Design the part that turns a gland nut's thrust into grip on a solar cable, through a rubber seal. Positions are measured back from the face where the nut seats.
- Housing: ends at 10 mm, with a round recess 10.2 mm across in that end.
- Seal: a 3 mm thick shoulder in the recess, its free back face at 9.5 mm, to be compressed by about a fifth. Behind it a sleeve, 8.7 mm outside tapering to 8.3, runs to 20.5 mm; its bore is 5.6.
- Cable in the seal: 6.1 mm.
- Nut: clear bore 12.2 mm, then a cone from 12.2 at 17.2 mm to 6.8 at 22.0.
- The nut turns against this part while the seal must not twist.
- It has to hold a 50 N cable pull for years at up to 110 °C. 1.6 million a year.

One part does two jobs here: its front presses the seal's shoulder and its back pinches the sleeve.

At the front, a spigot 10.0 mm across and 1.1 long enters the recess and takes the shoulder from 3.0 to 2.4 mm, a fifth. A 12 mm flange stops it on the housing's end. Behind that stand eight fingers, 1.25 thick and 9.3 long, with 1 mm gaps. Their tips overlap the nut's cone by 0.35 mm a side, so seating the nut closes them by that much. The strain is about 1.5 x 1.25 x 0.35 / 8.2² = 1%, easy for PA6, which also slides well under the turning nut. For years at 110 °C it must be a heat-stabilised grade, as plain PA6 grows brittle. It creeps there too, but the seated cone keeps the tips closed. How much grip the rubber keeps is still open: age closed glands at 110 °C and pull their cables with 50 N before the part is released.

The finger tips are bevelled to the cone's slope. The slots are open at the back and drafted, so a two-plate injection mould parted at the flange needs no slides.

The part in CadQuery (millimetres):

```python
"""Pinch ring. z = 0 is the face where the nut seats; z points forward, so positions back from it are negative."""

import math

import cadquery as cq

DRAFT = 0.55
ROOT_R = 0.3
PLAY = 0.1
THREAD_L = 10
RING_D, RING_T, RING_BORE, SPIGOT_D, SPIGOT_L = 12, 1.2, 8.7, 10, 1.1
FINGERS, FINGER_GAP, FINGER_T, FINGER_END = 8, 1.0, 1.25, -20.5
FINGER_BORE, FINGER_TIP, FINGER_BEVEL = 8.0, 0.6, 1.15

front, root = SPIGOT_L - THREAD_L, -THREAD_L - RING_T
root_radius = RING_BORE / 2 + FINGER_T

outline = [
    (RING_BORE + PLAY, front),
    (SPIGOT_D, front),
    (SPIGOT_D + PLAY, -THREAD_L),
    (RING_D, -THREAD_L),
    (RING_D - PLAY, root),
    (2 * root_radius, root),
    (FINGER_BORE + 2 * FINGER_T, FINGER_END + FINGER_BEVEL),
    (FINGER_BORE + 2 * FINGER_TIP, FINGER_END),
    (FINGER_BORE, FINGER_END),
    (RING_BORE, root),
]
ring = (
    cq.Workplane("XZ")
    .polyline([(d / 2, z) for d, z in outline])
    .close()
    .revolve(360, (0, 0, 0), (0, 1, 0))
    .edges("%CIRCLE")
    .filter(lambda e: abs(e.radius() - root_radius) < 1e-4)
    .fillet(ROOT_R)
)

# each slot runs right across the ring and parts two opposite pairs of fingers
top = FINGER_GAP / 2
bottom = top + (root - FINGER_END) * math.tan(math.radians(DRAFT))
slot = (
    cq.Workplane("YZ")
    .polyline([(-top, root), (-bottom, FINGER_END), (bottom, FINGER_END), (top, root)])
    .close()
    .extrude(RING_D, both=True)
)
for i in range(FINGERS // 2):
    ring = ring.cut(slot.rotate((0, 0, 0), (0, 0, 1), i * 360 / FINGERS))

result = ring
```
